- One sheet of a servo motor's stator stack, 66 mm long, which carries twelve coils round an eight-pole rotor.
- Rotor: 42 mm outside, centred on the axis, with 0.5 mm running gap.
- Housing: shrunk on, bore 79.91 mm. A fixture must be able to find the stack's angle from outside.
- Coils: one a tooth, 66 turns of wire 0.63 mm over its enamel, wound in place by a needle that needs a 1.8 mm lane between coils. Slot paper is 0.25 mm thick.
- End insulators: a 2.4 mm peg on each tooth's centre line, 36 mm from the axis.
- Magnetic duty: about 0.6 mWb a tooth, at 250 Hz.
- Needed: 1,320,000 a year.

More than a million sheets a year means a progressive die. The strip is M400-50A, 0.5 mm thick, which keeps eddy losses moderate at 250 Hz. It comes coated with bonding varnish, so the stack needs no welds or rivets.

The outside is 80 mm, which gives the shrink fit 0.09 mm, and the bore is 43 mm. Teeth are 6.5 mm wide: 0.6 mWb through 6.5 × 66 mm is 1.4 T, below hard saturation. The ring behind the slots is 4.3 mm deep at its thinnest, at the middle of each slot, and carries half that flux at about 1.1 T. The 2.5 mm peg holes at the tooth roots squeeze each tooth's flux through two necks of 2.5 mm, at 1.8 T. The steel saturates there, but only over about 2 mm: at some 15 kA/m that takes 30 A, against about 300 A for the running gap, so the holes can stay.

Slot mouths of 2.6 mm let the needle in, and the tips on either side give a slot wedge something to catch under. A round notch 0.8 mm deep, on the line of one tooth, clocks the sheets when they are stacked and the stack when it is shrunk in.

CAD program (CadQuery, mm):

```python
"""Stator lamination."""

from math import cos, radians, sin, tan
import cadquery as cq

SHEET = 0.5
TEETH = 12
FIRST_TOOTH = 225
STACK_D = 80
MARK_D, MARK_DEPTH = 3, 0.8  # notch that clocks the sheets when they are stacked, and the stack when it is shrunk in
BORE_D, TOOTH_W, TIP_U, SLOT_U, SLOT_MOUTH = 43, 6.5, 22.7, 34.5, 2.6
POST_D = 3
PEG_D = 2.4
PITCH = 360 / TEETH
COIL_ANGLES = [FIRST_TOOTH + k * PITCH for k in range(TEETH)]
POST_U = SLOT_U + POST_D / 2


def slope(degrees):
    return tan(radians(degrees))


def polar(r, degrees):
    return r * cos(radians(degrees)), r * sin(radians(degrees))


def turned(corners, degrees):
    """Corners (x, y, radius) turned about the axis."""
    c, s = polar(1, degrees)
    return [(x * c - y * s, x * s + y * c, radius) for x, y, radius in corners]


def slot_edge(u, gap):
    """How far from a tooth's middle a line runs that keeps gap / 2 from the middle of the slot."""
    return u * slope(PITCH / 2) - gap / 2 / cos(radians(PITCH / 2))


def slot_half(start):
    """One side of a slot that lies along +x, from its mouth at u = start to its bottom."""
    return turned(
        [
            (start, slot_edge(start, SLOT_MOUTH), 0),
            (TIP_U, slot_edge(TIP_U, SLOT_MOUTH), 0.3),
            (TIP_U, TOOTH_W / 2, 0.5),
            (SLOT_U, TOOTH_W / 2, 0.5),
            (SLOT_U, slot_edge(SLOT_U, 0), 0),
        ],
        -PITCH / 2,
    )


def both_sides(half):
    return half + [(x, -y, radius) for x, y, radius in half[-2::-1]]


SLOT_CORNERS = both_sides(slot_half(BORE_D / 2 - 2))
SLOT_ANGLES = [angle + PITCH / 2 for angle in COIL_ANGLES]
MARK_SPOT = polar(STACK_D / 2 + MARK_D / 2 - MARK_DEPTH, FIRST_TOOTH)
PEG_HOLE, PEG_SPOTS = PEG_D + 0.1, [polar(POST_U, angle) for angle in COIL_ANGLES]

slot = cq.Workplane("XY").polyline([(x, y) for x, y, _ in SLOT_CORNERS]).close().extrude(SHEET)
for x, y, radius in SLOT_CORNERS:
    if radius:
        slot = slot.edges(cq.selectors.NearestToPointSelector((x, y, SHEET / 2))).fillet(radius)

lamination = (
    cq.Workplane("XY")
    .circle(STACK_D / 2)
    .circle(BORE_D / 2)
    .extrude(SHEET)
    .cut(cq.Workplane("XY").pushPoints(PEG_SPOTS).circle(PEG_HOLE / 2).extrude(SHEET))
    .cut(cq.Workplane("XY").center(*MARK_SPOT).circle(MARK_D / 2).extrude(SHEET))
)
for angle in SLOT_ANGLES:
    lamination = lamination.cut(slot.rotate((0, 0, 0), (0, 0, 1), angle))

result = lamination
```
